Base of a magnetically levitated turbomolecular pump, 400 a year. Heights (mm) run from the floor; circles of six start at 30°.

- Casing: face 176, 245 across, bore 202; eight M8 on 230 from 22.5°
- Lowest stator: seat at 186, bore 192, inside a 197 skirt reaching 183.5
- Drag sleeve: 168 across, reaching 112; 191 flange at 168; six M4 on 180
- Column: 124 foot at 98, 100 spigot; six M5 on 110, M4 earth at 120°
- Cap: at 12, 120 opening; six M5 on 142
- Cooling ring: at 154, bore 200.3; M3 on 226 every 45°, none at 225°
- Ports at height 65 (angle, face radius, bore, screw square): outlet 180°, 95, 36, M5/43; purge 270°, 96, 4, M4/25; control 90°, 96.5, 26, M3/31.8; power 120°, 97.5, 20, M3/27
- Vacuum inside; a burst 152 skirt stays in; exhaust reaches the outlet, wires the plugs, column heat the cooling ring

Everything in the pump's lower half meets here, so I make the base from one 6061-T6 billet. It has no inner joints to leak, and aluminium carries the column's heat to the cooling ring. It is turned and drilled; port flats and duct are cut on five axes.

A 12 mm web holds the column and divides the exhaust room above from the wiring room below. Exhaust drops to the outlet through a 19 x 28 mm duct, which leaves 4.5 mm of wall beside the wiring room.

Round the skirt the wall is 16 mm thick, (200 − 168)/2, as a burst barrier still to be tested.

A 201.92 mm spigot centres the casing. The O-ring groove, 206 to 215.6 mm, lies inside the M8 and M3 circles, so those threads can run right through the 22 mm flange without leaking. Each port gets a milled flat, because a flat O-ring joint cannot close on the round body. The port threads are blind.

CAD program (build123d, mm):

```python
"""Base."""

from math import cos, radians, sin
from build123d import *

EDGE = 0.3  # broken corners of turned pieces
FIT = 0.04
PITCH = {3: 0.5, 4: 0.7, 5: 0.8, 8: 1.25}
GLAND = {2: (2.7, 1.5), 2.5: (3.4, 1.9), 3.5: (4.8, 2.7), 6: (8, 4.5)}  # O-ring cord: groove width, depth
CASING_BORE, THROAT_D = 202, 192
JOINT_D = 245
JOINT_Z = 176
JOINT_HOLES = (230, 8, 22.5)
JOINT_SEAL = (206, 3.5)
BASE_D, BASE_Z, BASE_FLANGE_Z, BASE_CHAMFER = 200, 12, 154, (7, 14)
PORT_Z = 65
OUTLET_PAD = (180, 95, 54, 36, 43, 5, 10)  # screws spread so that a straight key passes the 55 mm flange at the outlet pipe's end
PURGE_PAD = (270, 96, 48, 4, 25, 4, 9)
BEARING_PAD = (90, 96.5, 52, 26, 31.8, 3, 8)
MOTOR_PAD = (120, 97.5, 52, 20, 27, 3, 8)
PADS = (OUTLET_PAD, PURGE_PAD, BEARING_PAD, MOTOR_PAD)
SPIGOT_H = 6  # centres the casing
FLOOR_Z, WEB_Z, WIRING_D = 98, 86, 120  # exhaust room above the web, wiring room below
DUCT_AT, DUCT_SIZE, DUCT_R = 74, (19, 28), 9  # from the exhaust room down to the outlet
CAP_HOLES = (142, 6, 30)
EARTH_R = 55  # the earth screw, under the web
WATER_AT = 225
COOLING_HOLES = (226, 7, WATER_AT + 45, 315)
BLADE_GAP = 1
FIRST_ROW_Z = 180
ROTOR_ROWS = [  # height, root radius, blades, angle, thickness
    (5, 76, 36, 20, 1), (5, 68, 36, 20, 1), (5, 68, 36, 20, 1), (5, 68, 36, 20, 1),
    (7, 66, 30, 28, 1.2), (10, 60, 22, 30, 1.2), (12, 52, 16, 35, 1.2), (18, 42, 12, 38, 1.6)]
PRESSED_ROW = (4, 64, 34, 20, 0.61)  # height, radius of the rotor's hub, blades, their angle, thickness
LOW_ROW, MIDDLE_ROW, HIGH_ROW = (7, 58, 30, 4), (9, 50, 22, 6), (11, 39, 20, 7)  # height, hub, blades, degrees between them
STATOR_ROWS = [PRESSED_ROW] * 4 + [LOW_ROW, MIDDLE_ROW, HIGH_ROW]
STEP_D = 197
ROW_Z = [FIRST_ROW_Z + sum(r[0] + s[0] + 2 * BLADE_GAP for r, s in zip(ROTOR_ROWS[:i], STATOR_ROWS)) for i in range(len(ROTOR_ROWS))]
STATOR_Z = [z + row[0] + BLADE_GAP for z, row in zip(ROW_Z, ROTOR_ROWS[:-1])]
DRAG_D, DRAG_T, DRAG_HOLES = 168, 8, (180, 6, 30)
FOOT_HOLES = (110, 6, 30)
YOKE_D = 100
UP, DOWN = (Align.CENTER, Align.CENTER, Align.MIN), (Align.CENTER, Align.CENTER, Align.MAX)


def polar(r, angle, z=0):
    return (r * cos(radians(angle)), r * sin(radians(angle)), z)


def circle_of(holes):
    return PolarLocations(holes[0] / 2, *holes[1:])


def under(z):
    """A plane that looks down, with the product's angles mirrored."""
    return Plane((0, 0, z), x_dir=(1, 0, 0), z_dir=(0, 0, -1))


def pad_plane(pad):
    return Plane(polar(pad[1], pad[0], PORT_Z), x_dir=polar(1, pad[0] + 90), z_dir=polar(1, pad[0]))


def square_of(pad):
    return GridLocations(pad[4], pad[4], 2, 2)


def bore(d, depth):
    Cylinder(d / 2, depth, align=DOWN, mode=Mode.SUBTRACT)


def tapped(d, depth):
    bore(d, depth)
    bore(round(d - PITCH[d] + 0.01, 1), depth + 2 * PITCH[d])


def groove(inside, outside, depth):
    """A ring groove in a face, to be subtracted."""
    with BuildPart() as tool:
        Cylinder(outside / 2, depth, align=DOWN)
        bore(inside, depth)
    return tool.part


def gland(seal):
    width, depth = GLAND[seal[1]]
    return seal[0], seal[0] + 2 * width, depth


def section(points, origin=0, edge=EDGE, seam=None):
    """Half section (radius, height) of a turned piece, anticlockwise, with its outer corners broken, except at the height of a seam."""
    out = []
    for a, b, c in zip(points[-1:] + points, points, points[1:] + points[:1]):
        back, on = Vector(a) - Vector(b), Vector(c) - Vector(b)
        outer = b[0] > 0 and b[1] != seam and on.cross(back).Z > 0 and abs(on.dot(back)) < 1e-6 and min(on.length, back.length) > 3 * edge
        out += [Vector(b) + way.normalized() * edge for way in (back, on)] if outer and edge else [Vector(b)]
    return [(round(p.X, 4), round(p.Y - origin, 4)) for p in out]


def rim(d, low, high, edge=0.8):
    """A flange's chamfered rim."""
    return [(d / 2 - edge, low), (d / 2, low + edge), (d / 2, high - edge), (d / 2 - edge, high)]


def turned(points):
    with BuildPart() as piece:
        with BuildSketch(Plane.XZ):
            Polygon(*points, align=None)
        revolve()
    return piece.part


BASE = section([
    (WIRING_D / 2, BASE_Z), (BASE_D / 2 - BASE_CHAMFER[0], BASE_Z), (BASE_D / 2, BASE_Z + BASE_CHAMFER[1]), (BASE_D / 2, BASE_FLANGE_Z),
    *rim(JOINT_D, BASE_FLANGE_Z, JOINT_Z), (CASING_BORE / 2 - FIT, JOINT_Z), (CASING_BORE / 2 - FIT, JOINT_Z + SPIGOT_H),
    (STEP_D / 2 - FIT, JOINT_Z + SPIGOT_H), (STEP_D / 2 - FIT, STATOR_Z[0]), (THROAT_D / 2, STATOR_Z[0]), (THROAT_D / 2, JOINT_Z - DRAG_T),
    (DRAG_D / 2, JOINT_Z - DRAG_T), (DRAG_D / 2, FLOOR_Z), (YOKE_D / 2, FLOOR_Z), (YOKE_D / 2, WEB_Z), (WIRING_D / 2, WEB_Z)])
DRAG_THREAD, CAP_THREAD = 10, 11  # depths


def port_depth(pad):
    return pad[1] - (DUCT_AT - DUCT_SIZE[0] / 2 if pad is OUTLET_PAD else YOKE_D / 2)


with BuildPart() as base:  # its origin is on the floor, under the bottom cap
    add(turned(BASE))
    with Locations((0, 0, JOINT_Z)):
        add(groove(*gland(JOINT_SEAL)), mode=Mode.SUBTRACT)
        with circle_of(JOINT_HOLES):
            bore(8, JOINT_Z - BASE_FLANGE_Z)
        with circle_of(COOLING_HOLES):
            bore(3, JOINT_Z - BASE_FLANGE_Z)
    with Locations((0, 0, JOINT_Z - DRAG_T)), circle_of(DRAG_HOLES):
        tapped(4, DRAG_THREAD)
    with Locations((0, 0, FLOOR_Z)), circle_of(FOOT_HOLES):
        bore(5, FLOOR_Z - WEB_Z)
    with Locations(polar(EARTH_R, MOTOR_PAD[0], FLOOR_Z)):
        bore(4, FLOOR_Z - WEB_Z)
    with Locations(under(BASE_Z)), circle_of(CAP_HOLES):
        tapped(5, CAP_THREAD)
    with BuildSketch(Plane.XY.offset(FLOOR_Z)):
        with Locations((-DUCT_AT, 0)):
            RectangleRounded(*DUCT_SIZE, DUCT_R)
    extrude(amount=PORT_Z - FLOOR_Z, mode=Mode.SUBTRACT)
    for pad in PADS:
        with Locations(pad_plane(pad)):
            Box(BASE_D / 2, pad[2], BASE_D / 2, align=UP, mode=Mode.SUBTRACT)
            bore(pad[3], port_depth(pad))
            with square_of(pad):
                tapped(pad[5], pad[6])

result = base.part
```
